- Job: rocks a wiper spindle and passes the motion on to a second one.
- Datum: spindle axis, at the face of the spindle's shoulder; z toward the spindle's barrel.
- Spindle: a 14.06 mm knurl on the arm's side of the shoulder, which is 18 mm across. Its end is peened over the part.
- Barrel: 21 mm across, starts at z = 3.7.
- Twin ball stud, 60 mm from the axis: ball centres at z = 0.3 and 17.7, each 6.2 mm off the part's face. It has a 14.06 mm knurl and 16 mm collars.
- Worst load: 1.5 kN at the ball at z = 17.7, at 46° to the line from spindle to stud.
- It rocks through 89°.
- Outdoors, wet.
- Yearly need: 100,000.

The two balls are 17.4 mm apart and stand 6.2 mm off each face, which leaves a plate of 5 mm. To put them at the right height the plate steps 11.5 mm toward the barrel. The ramp starts 21 mm from the axis, clear of the barrel, and climbs at 28°.

The load is off the plate's plane, so it bends the lever two ways. Just outside the shoulder, a 24 x 5 mm section sees 1042 N × 20.2 mm/100 mm³ = 210 MPa through its thickness, 1079 N × 51 mm/480 mm³ = 115 MPa across its width, and 9 MPa direct. Together, about 334 MPa calls for S355. The load also twists the plate with 22 N m, so a load test must confirm it.

A progressive die pierces, steps and cuts it off. Both 14 mm seats are reamed afterwards, because the knurls need a true hole. Zinc protects it.

The part in CadQuery (millimetres):

```python
"""Far lever. Here z = 0 is the hub's face on the arm's side; the brief's datum, the shoulder's face, is at z = 5."""

from math import radians, tan
import cadquery as cq

SEAT_D = 14
PLATE_T, PLATE_W, PLATE_R = 5, 24, 7.5  # one lever carries the stalled motor if its wiper is blocked
FAR_LEVER = (60, 21, 11.5, 28)


def slope(angle):
    return tan(radians(angle))


def strip(plate, thickness, radius, width):
    """Bent strip, longer and wider than the lever; radius is the inner one."""
    reach, start, rise, angle = plate
    end = start + rise / slope(angle)
    mitre = thickness / 2 * slope(angle / 2)
    x0, x1 = -width, reach + width

    body = (
        cq.Workplane("XZ")
        .polyline([
            (x0, 0),
            (start + mitre, 0),
            (end + mitre, rise),
            (x1, rise),
            (x1, rise + thickness),
            (end - mitre, rise + thickness),
            (start - mitre, thickness),
            (x0, thickness),
        ])
        .close()
        .extrude(width, both=True)
    )
    for x, z, r in [
        (start - mitre, thickness, radius),
        (start + mitre, 0, radius + thickness),
        (end + mitre, rise, radius),
        (end - mitre, rise + thickness, radius + thickness),
    ]:
        body = body.edges("|Y").edges(cq.selectors.NearestToPointSelector((x, 0, z))).fillet(r)
    return body


plate = FAR_LEVER
stud_hole = SEAT_D

# rounded outline with the hub hole and the stud hole
outline = (
    cq.Workplane("XY", origin=(plate[0] / 2, 0, 0))
    .slot2D(plate[0] + PLATE_W, PLATE_W)
    .rarray(plate[0], 1, 2, 1)
    .circle(stud_hole / 2)
    .extrude(plate[2] + PLATE_T)
)

result = strip(plate, PLATE_T, PLATE_R, PLATE_W).intersect(outline)
```
